As a router's head crosses its gantry, an energy chain rolls out along the back of the beam. Design the support for the chain's lower run.

Datum: middle of the beam's back, x to the right, z up.

- Chain: 71 mm wide over its pivots, 30 mm high, its centre 45 mm behind the beam and its underside at z −108. It weighs about 1 kg plus cables.
- Its fixed end takes two M4 screws from above, at x −79.5, 22 and 36 mm behind the beam. A cable tie mount takes another at x −46, 33 mm behind.
- With the head fully left, the chain lies flat as far as x −930 and its bend reaches x −1,055.
- The beam has M5 threads at x −1,000, −760, −520, −280 and −40, z −93.

Stay between z −138, a cover below, and z −53, a hatch above. The chain travels at up to 30 m/min in wood dust. Yearly need: 150.

The chain needs a smooth floor, side walls to keep it in line, and a firm anchor. A U-shaped channel gives all three: 4 mm DC01, laser-cut, countersunk, folded twice and powder coated.

It is 90 mm wide outside and 82 mm inside, so the 71 mm chain has 5.5 mm free on each side. Button heads on the fixing screws would stand 2.75 mm into that gap on the beam side. A centred chain would clear them by the other 2.75 mm, but one that wanders toward the beam would rub on the heads before the wall could guide it. The five screw holes are therefore countersunk from the inside, 11.2 mm wide at 90°, for M5 countersunk screws. Their heads are at most 3.1 mm deep and lie flush in the 4 mm wall.

The walls are 31 mm high outside, 27 mm above the floor. They guide nearly the full height of a 30 mm link, and the chain can still lift out freely as it rolls.

The sheet is 4 mm so that the chain's anchor and the tie mount can screw straight into the floor: an M4 thread gets between five and six turns.

The channel runs from x −1,045 to 15. It therefore supports all of the flat run and continues under most of the bend. One wall lies against the beam and has the five countersunk 5.5 mm holes.

CAD program (build123d, mm):

```python
"""X trough. The origin is the middle of the beam itself: the beam's back is at y = -80, and the trough lies behind it, toward -y."""

from itertools import accumulate
from math import cos, degrees, pi, sin
from build123d import *

RIGHT, LEFT, FRONT, REAR, UP, DOWN = (1, 0, 0), (-1, 0, 0), (0, 1, 0), (0, -1, 0), (0, 0, 1), (0, 0, -1)
CUT = Mode.SUBTRACT
CLEAR = {3: 3.4, 4: 4.5, 5: 5.5, 6: 6.6, 8: 9, 10: 11}  # clearance holes


def pair(reach, about=0):
    return (about - reach, about + reach)


def row(first, step, count):
    return tuple(first + step * k for k in range(count))


def grid(xs, ys, zs):
    """Every point of these coordinates; each is one number or several."""
    xs, ys, zs = (v if isinstance(v, (tuple, list)) else (v,) for v in (xs, ys, zs))
    return [(x, y, z) for x in xs for y in ys for z in zs]


BED_HALF, BED_LENGTH, BED_TOP = 880, 3350, 635
BED_TUBE = (120, 210, 5)
TIE_TUBE, TIE_Y = (60, 100, 4), 540  # under the tray's front edge
SHELF_TOP = 118
APRON_SHEET = 4
BLOCK_HEIGHT = 30
PAD = 10
TOOTH_PITCH = 5
PINION_TEETH = 20
PINION_R = PINION_TEETH * TOOTH_PITCH / (2 * pi)
RACK_DROP = 25  # from a reducer's mounting face to the seat of its rack
Y_RAIL_Z = BED_TOP + PAD
Y_RACK_Z = 601.5
TROUGH_X = (971, 1063)
TROUGH_SHEET = 4
TROUGH_MID = sum(TROUGH_X) / 2
Y_CHAIN = dict(links=34, pitch=70, width=76, height=45, bar=40, pivot=(18, 12), radius=150, least=105, fixed=(1910, SHELF_TOP + TROUGH_SHEET), moving=(1158, 455), screws=pair(19))  # fixed: on the floor; moving: the last pin
Y_CHAIN_TIES, X_CHAIN_TIES = (95, 85), (65, 64)  # from the first and the last pin to the ties that take the strain
ROTARY_X = -610
REDUCER_PLATE = 15
GANTRY_Y = 1305
BEAM_Z = 1096
BEAM_TUBE = (160, 240, 6)
BEAM_BACK, BEAM_FRONT = pair(BEAM_TUBE[0] / 2)
BEAM_UNDER, BEAM_TOP = pair(BEAM_TUBE[1] / 2)
UPRIGHT_X = 895
UPRIGHT_Z = Y_RAIL_Z + BLOCK_HEIGHT
UPRIGHT_WALL = 20
Y_PINION_Z = Y_RACK_Z - PINION_R
X_RACK_Y = 41.5
X_TROUGH_X, X_TROUGH_WIDTH, X_TROUGH_Z = (-1045, 15), 90, (-112, -81)
X_TROUGH_HOLES = grid(row(-1000, 240, 5), BEAM_BACK, -93)
X_TROUGH_SINK = 11.2  # for ISO 10642 M5
X_CHAIN = dict(links=27, pitch=45, width=70, height=30, bar=25, pivot=(12, 8), radius=110, least=58, fixed=(-111, BEAM_Z + X_TROUGH_Z[0] + TROUGH_SHEET), moving=(124, 1226), screws=pair(7, 16))
X_CHAIN_Y = GANTRY_Y + BEAM_BACK - X_TROUGH_WIDTH / 2
HEAD_X, HEAD_Y, HEAD_Z = 195, GANTRY_Y + BEAM_FRONT + PAD + BLOCK_HEIGHT, 960
CARRIAGE = (197, 20, 490)
HEAD_HALF = CARRIAGE[0] / 2
X_PINION = (0, GANTRY_Y + X_RACK_Y - PINION_R - HEAD_Y, BEAM_Z + BEAM_TOP + PAD + RACK_DROP - HEAD_Z)
ANGLE_Z = X_PINION[2] + REDUCER_PLATE
RISER = (30, 40)
SLIDE_Y = CARRIAGE[1] + RISER[1] + BLOCK_HEIGHT
SLIDE = 20
Z_PLATE = (95, 15)
ROTARY_TIE_Y, ROTARY_TIE_Z, TRAY_TIE_X, SETTER_TIE_X = row(800, 495, 5), 490, (-60, 480), (100, 600)
UPRIGHT_TIES = ((100, 40), (-85, 85))
Y_PLATE_TIES = grid(-2, pair(100), REDUCER_PLATE)
X_CABLE_Y = -233


def frame(at, z=UP, x=None):
    """A place whose z axis points along z."""
    x = x or (RIGHT if abs(Vector(z).X) < 0.99 else FRONT)
    return Location(Plane(origin=at, x_dir=x, z_dir=z))


def carried(place, points):
    return [tuple((place * Pos(*p)).position) for p in points]


def rods(points, way, d, length, mode=Mode.ADD):
    with Locations(*[frame(p, way) for p in points]):
        Cylinder(d / 2, length, align=(Align.CENTER, Align.CENTER, Align.MIN), mode=mode)


def holes(points, way, d, depth, sink=None):
    """Holes that enter at the points; sink is a counterbore's diameter and depth."""
    rods(points, way, d, depth, CUT)
    if sink:
        rods(points, way, *sink, CUT)


def taps(places, d, depth, origin=(0, 0, 0)):
    """A hole under each of these places; origin is where the piece's own origin lies among them."""
    for place in places:
        holes([place.position - Vector(origin)], place.position - (place * Pos(*UP)).position, d, depth)


def outline(points):
    """A face through (u, v) or (u, v, corner radius)."""
    with BuildSketch(mode=Mode.PRIVATE) as sketch:
        Polygon(*[p[:2] for p in points], align=None)
        for u, v, radius in (p for p in points if len(p) == 3):
            fillet(sketch.vertices().sort_by_distance((u, v, 0))[0], radius)
    return sketch.sketch


def prism(axis, ends, shape, mode=Mode.ADD):
    """Extrudes an outline along an axis; its coordinates are (y, z), (x, z) or (x, y)."""
    plane = {"x": Plane.YZ.offset(min(ends)), "y": Plane.XZ.offset(-max(ends)), "z": Plane.XY.offset(min(ends))}[axis]
    extrude(plane * (outline(shape) if isinstance(shape, list) else shape), abs(ends[1] - ends[0]), dir=plane.z_dir, mode=mode)


def bent(line, t, bend=1):
    """The section of a sheet that lies to the left of a line, with bends of so many thicknesses inside."""
    inner, outer = (bend * t,), (bend * t + t,)
    ways = [(Vector(b) - Vector(a)).normalized() for a, b in zip(line, line[1:])]
    face, back = [], []
    for k, p in enumerate(line):
        a, b = ways[max(k - 1, 0)], ways[min(k, len(ways) - 1)]
        q = Vector(p) + Vector(UP).cross(a + b) * t / (1 + a.dot(b))
        turn = a.cross(b).Z
        radii = ((), ()) if abs(turn) < 1e-9 else (outer, inner) if turn > 0 else (inner, outer)
        face.append((*p, *radii[0]))
        back.append((q.X, q.Y, *radii[1]))
    return face + back[::-1]


SIDES = (1, -1)  # right, left
BEAM = Pos(0, GANTRY_Y, BEAM_Z)
ON_UPRIGHT = frame((UPRIGHT_WALL, 0, Y_PINION_Z - UPRIGHT_Z), RIGHT, UP)
HEAD = Pos(HEAD_X, HEAD_Y, HEAD_Z)


def chain_holes(chain, z):
    """The two screws of a chain's end link, about its pin."""
    return grid(0.7 * chain["pitch"], chain["screws"], z * chain["height"] / 2)


def first_pin(chain):
    return chain["fixed"][0], chain["fixed"][1] + chain["height"] / 2


def headings(chain, travel=0.0):
    """How far each link has turned up from the trough when the moving end has gone so far: level, round the bend, then straight."""
    p, r, (u, z) = chain["pitch"], chain["radius"], first_pin(chain)
    goal = Vector(chain["moving"][0] + travel - u, chain["moving"][1] - z)
    ways = lambda level, turn: [min(max((p * (k + 0.5) - level) / r, 0), turn) for k in range(chain["links"])]
    reach = lambda *shape: Vector(-p * sum(map(cos, ways(*shape))), p * sum(map(sin, ways(*shape))))
    level, turn = (p * chain["links"] - pi * r - goal.X) / 2, 3
    for _ in range(12):  # Newton's method
        here = reach(level, turn)
        a, b, miss = (reach(level + 0.01, turn) - here) * 100, (reach(level, turn + 0.0001) - here) * 10000, goal - here
        level, turn = level + miss.cross(b).Z / a.cross(b).Z, turn + a.cross(miss).Z / a.cross(b).Z
    return ways(level, turn)


def chain_places(chain, plane):
    """The fixed end, every link and the moving end."""
    p, turns = chain["pitch"], headings(chain)
    pins = list(accumulate(turns, lambda pin, a: (pin[0] - p * cos(a), pin[1] + p * sin(a)), initial=first_pin(chain)))
    return [plane * Pos(u, 0, z) * Rot(0, degrees(a), 0) for (u, z), a in zip(pins[:1] + pins, [0, *turns, 0])]


X_LINKS = chain_places(X_CHAIN, Pos(0, X_CHAIN_Y, 0))
X_CHAIN_FIXED, X_CHAIN_MOVING = carried(X_LINKS[0], chain_holes(X_CHAIN, -1)), carried(X_LINKS[-1], chain_holes(X_CHAIN, 1))
X_SPACER_AT = tuple((Vector(X_CHAIN_MOVING[0]) + Vector(X_CHAIN_MOVING[1])) / 2)
X_SPACER_TIE = (X_CHAIN["moving"][0] + X_CHAIN_TIES[1] - X_SPACER_AT[0], HEAD_Y + X_CABLE_Y - X_SPACER_AT[1], 0)
BED_INSIDE = BED_HALF - BED_TUBE[0]
TIES = {
    "apron": [frame((BED_HALF - APRON_SHEET, 3140, 300), LEFT, REAR)],
    "right beam": [frame(p, LEFT, REAR) for p in grid(BED_INSIDE, ROTARY_TIE_Y[::-1], ROTARY_TIE_Z)],
    "tray tie": [frame(p, REAR, LEFT) for p in grid(TRAY_TIE_X[::-1], TIE_Y - TIE_TUBE[0] / 2, BED_TOP - TIE_TUBE[1] / 2)],
    "rear beam": [frame((ROTARY_X, BED_TUBE[0], 470), FRONT, UP)],
    "front beam": [frame((800, BED_LENGTH, 500), FRONT, UP)] + [frame(p, UP, LEFT) for p in grid(SETTER_TIE_X[::-1], BED_LENGTH - 22, BED_TOP)],
    "trough": [frame((TROUGH_MID, Y_CHAIN["fixed"][0] + Y_CHAIN_TIES[0], Y_CHAIN["fixed"][1]), UP, REAR)],
    "bracket": [frame((TROUGH_MID - UPRIGHT_X, Y_CHAIN["moving"][0] + Y_CHAIN_TIES[1] - GANTRY_Y, Y_CHAIN["moving"][1] + Y_CHAIN["height"] / 2 - UPRIGHT_Z), DOWN, REAR)],
    "upright": [frame((UPRIGHT_WALL, *p), RIGHT, UP) for p in UPRIGHT_TIES],
    "sole": [frame((2, 0, 0), DOWN, FRONT)],
    "y plate": [ON_UPRIGHT * Pos(*p) for p in Y_PLATE_TIES],
    "x trough": [frame((X_CHAIN["fixed"][0] + X_CHAIN_TIES[0], HEAD_Y + X_CABLE_Y - GANTRY_Y, X_TROUGH_Z[0] + TROUGH_SHEET), UP, LEFT)],
    "spacer": [frame(Vector(X_SPACER_AT) + Vector(X_SPACER_TIE) - HEAD.position, DOWN, LEFT)],
    "x plate": [frame((82, -122, ANGLE_Z), UP, FRONT)],
    "carriage": [frame((s * HEAD_HALF, CARRIAGE[1] / 2, 140), (s, 0, 0), UP) for s in SIDES],
    "z plate": [frame((s * 62, 55, CARRIAGE[2] + Z_PLATE[1]), UP, FRONT) for s in SIDES],
    "slide": [frame((0, SLIDE_Y + SLIDE, 338), FRONT, LEFT)],
}

y0, y1, (z0, z1) = BEAM_BACK - X_TROUGH_WIDTH, BEAM_BACK, X_TROUGH_Z
with BuildPart() as part:
    prism("x", X_TROUGH_X, bent([(y0, z1), (y0, z0), (y1, z0), (y1, z1)], TROUGH_SHEET))
    with Locations(*[frame((x, y - TROUGH_SHEET, z), REAR) for x, y, z in X_TROUGH_HOLES]):  # sunk from the inside, so that the chain meets no heads
        CounterSinkHole(CLEAR[5] / 2, X_TROUGH_SINK / 2, TROUGH_SHEET + 1, 90)
    holes(carried(BEAM.inverse(), X_CHAIN_FIXED), DOWN, 4, TROUGH_SHEET)
    taps(TIES["x trough"], 4, TROUGH_SHEET)

result = part.part
```
